A drone's supply capacitor would shake on its soldered legs, so it needs a holder on a nearby post. Datum: craft centre, y forward, heights above the bottom plate.

- Post at (-15.25, 26.25), 30 mm high. Its top 6.2 mm is knurled, 6 mm in diameter; below that it narrows to 4.6 mm. The holder goes on from the top, before a plate closes the body at 30 mm.
- Capacitor: 12.5 mm diameter, 20 mm long, 4 g. It lies along y at x = 0, height 18, from y = 29 to 49. Its legs leave at the rear and must stay free.
- Side plates begin at y = 41.5.
- Load: 88 m/s², so 0.35 N, plus vibration and crashes.
- 200 a year.

At 0.35 N, strength is no issue; the holder must grip a post and hold a can without rattle. I print it in PA12 as one piece, since its two bores lie at right angles and 200 a year does not justify a mould.

The sleeve is 11 mm high and ends level with the post's top. Its bore is reamed to 5.9 mm, so it grips the 6 mm knurled end. A slit 0.8 mm wide lets the stiff nylon open, and 0.5 mm lead-ins start it on the post. Its outside narrows slightly toward the bottom.

A bar 4 mm wide and 5 mm high joins the sleeve to a closed band round the capacitor. The band runs from y = 30 to 39, which leaves the legs free and stays 2.5 mm behind the side plates. Its bore is 12.9 mm, giving 0.2 mm all round for glue, and its wall is 1.3 mm.

The part in FreeCAD (millimetres):

```python
"""Capacitor holder. A sleeve for the second left standoff, with a band round the capacitor.

z = 0 is the ground, 10 below the bottom plate's upper face, from which the brief counts its heights.
"""

import math
import FreeCAD as App
import Part
from FreeCAD import Vector

INSIDE_H = 30
Z_ARM = 10  # the bottom plate's upper face
Z_TOP = Z_ARM + INSIDE_H
POST_ROWS = ((16.25, 50.5), (15.25, 26.25), (15.25, -26.25), (11.75, -69))
POSTS = [(side * x, y) for x, y in POST_ROWS for side in (-1, 1)]
POST_D = 6
PRINT_PLAY, PRINT_WALL = 0.2, 1.3
SLEEVE_D = 8.8
SLEEVE_BORE, SLEEVE_SLIT, SLEEVE_LEAD_IN = POST_D - 0.1, 0.8, 0.5
CAP_SLEEVE_H, CAP_SLEEVE_TAPER = 11, (0.5, 5)
CAP_D = 12.5
CAP_L = 20
CAP_Z = Z_ARM + 18
CAP_BAND = (30, 39)
CAP_ARM = (4, 5)
X, Y, Z = Vector(1, 0, 0), Vector(0, 1, 0), Vector(0, 0, 1)


def turned(profile):
    """A round piece about the z axis, from its section as (radius, z) corners."""
    points = [Vector(x, 0, z) for x, z in profile]
    return Part.Face(Part.makePolygon(points + points[:1])).revolve(Vector(), Z, 360)


def sleeve_bore(z0, z1, slit_way):
    """The room in a sleeve from z0 to z1, with a lead-in at each end and a slit toward the angle given."""
    r, c = SLEEVE_BORE / 2, SLEEVE_LEAD_IN
    bore = turned([(0, z0), (r + c, z0), (r, z0 + c), (r, z1 - c), (r + c, z1), (0, z1)])
    slit = Part.makeBox(SLEEVE_D / 2 + 0.5, SLEEVE_SLIT, z1 - z0, Vector(0, -SLEEVE_SLIT / 2, z0))
    return bore.fuse(slit.rotated(Vector(), Z, slit_way))


post, foot, r = Vector(*POSTS[2], 0), Z_TOP - CAP_SLEEVE_H, SLEEVE_D / 2
cap_y = sum(CAP_BAND) / 2
arm = Vector(-CAP_D / 2 + 1, cap_y, 0) - post
bore, (taper, taper_h) = sleeve_bore(foot, Z_TOP, -90), CAP_SLEEVE_TAPER

sleeve_foot = Part.makeCone(r - taper, r, taper_h, post + Z * foot)
sleeve = Part.makeCylinder(r, CAP_SLEEVE_H - taper_h, post + Z * (foot + taper_h))

bar = Part.makeBox(arm.Length, CAP_ARM[0], CAP_ARM[1], Vector(0, -CAP_ARM[0] / 2, foot + 0.6))
bar = bar.rotated(Vector(), Z, math.degrees(math.atan2(arm.y, arm.x))).translated(post)

band = Part.makeCylinder(
    CAP_D / 2 + PRINT_PLAY + PRINT_WALL, CAP_BAND[1] - CAP_BAND[0], Vector(0, CAP_BAND[0], CAP_Z), Y
)
cap_room = Part.makeCylinder(CAP_D / 2 + PRINT_PLAY, CAP_L, Vector(0, cap_y - CAP_L / 2, CAP_Z), Y)

holder = sleeve_foot.multiFuse([sleeve, bar, band]).removeSplitter()
holder = holder.cut(cap_room).cut(bore.translated(post))

result = holder.removeSplitter()
Part.show(result)
```
